Inside a power module, six screw posts in the plastic case must each be joined to a copper land on the circuit below. One part serves all six. Dimensions are in mm from the post's axis, heights from the land's surface; "inboard" is toward the module's middle.

- Post: 5 mm body ending in a shoulder at height 13.7, with a tail below it, 2 mm in diameter and 2 long.
- Plastic sleeve round the post: ends at height 12.7, with a slot 4.2 wide and 1 deep, closed 2.6 outboard and open inboard.
- Land: bare copper, from 3.5 to 7.5 inboard and 2.5 to either side.
- The case, posts included, is lowered onto the finished circuit. The land can then be reached only from above, through a 5 mm notch centred 7.5 inboard.
- Carries gate, sensing and temperature signals, no load current.
- Case and circuit expand unequally: 80 K swings, 100,000 times.
- Lies in silicone gel.
- 120,000 a year.

At 120,000 a year, a progressive die suits a lead that must join a post's shoulder to a land 13.7 mm below it. I bend it from one copper strip, 4 x 0.5 mm, with an inside radius of one thickness.

- **Eye:** a 2.15 mm hole slips over the 2 mm tail and the strip lies against the shoulder. It is soldered while the case is upside down, before the circuit is underneath.
- **Key:** the 4 mm strip lies in the 4.2 mm slot, so the lead cannot turn and carry its foot off the land.
- **Back:** it drops 3.5 mm inboard of the axis. Being thin and tall, it bends a little when case and circuit expand unequally.
- **Foot:** it points inboard and ends 6.8 mm from the axis. The notch begins at 5 mm, so up to 1.8 mm of the foot lies open to an ultrasonic horn. That weld is made cold, beside finished solder joints.

The copper stays bare, for welding to the bare land.

The part in CadQuery (millimetres):

```python
"""Signal lead."""

import cadquery as cq

BASE_T = 4
DIP_Z = 19.5  # the posts' shoulders; heights named _Z count from the underside of the module's baseplate
TAIL_D = 2
TILE_T = 1
FOIL_T = 0.4
PATTERN_Z = BASE_T + FOIL_T + TILE_T
CIRCUIT_Z = PATTERN_Z + FOIL_T
LEAD_T, LEAD_W, LEAD_BACK, LEAD_TOE, LEAD_NOSE, LEAD_EYE = 0.5, 4, 3.5, 6.8, 2.3, TAIL_D + 0.15

height = DIP_Z - CIRCUIT_Z
back_left, back_right = -LEAD_BACK - LEAD_T / 2, -LEAD_BACK + LEAD_T / 2
near = cq.selectors.NearestToPointSelector

# Outline (x, z) through foot, back and eye
outline = [
    (-LEAD_TOE, 0),
    (back_right, 0),
    (back_right, height - LEAD_T),
    (LEAD_NOSE, height - LEAD_T),
    (LEAD_NOSE, height),
    (back_left, height),
    (back_left, LEAD_T),
    (-LEAD_TOE, LEAD_T),
]

lead = (
    cq.Workplane("XZ")
    .polyline(outline)
    .close()
    .extrude(LEAD_W / 2, both=True)
    # inside of the bends
    .edges(near((back_left, 0, LEAD_T)) + near((back_right, 0, height - LEAD_T)))
    .fillet(LEAD_T)
    # outside of the bends
    .edges(near((back_right, 0, 0)) + near((back_left, 0, height)))
    .fillet(2 * LEAD_T)
    .faces(">Z")
    .workplane(origin=(0, 0, 0))
    .hole(LEAD_EYE)
)

result = lead
```
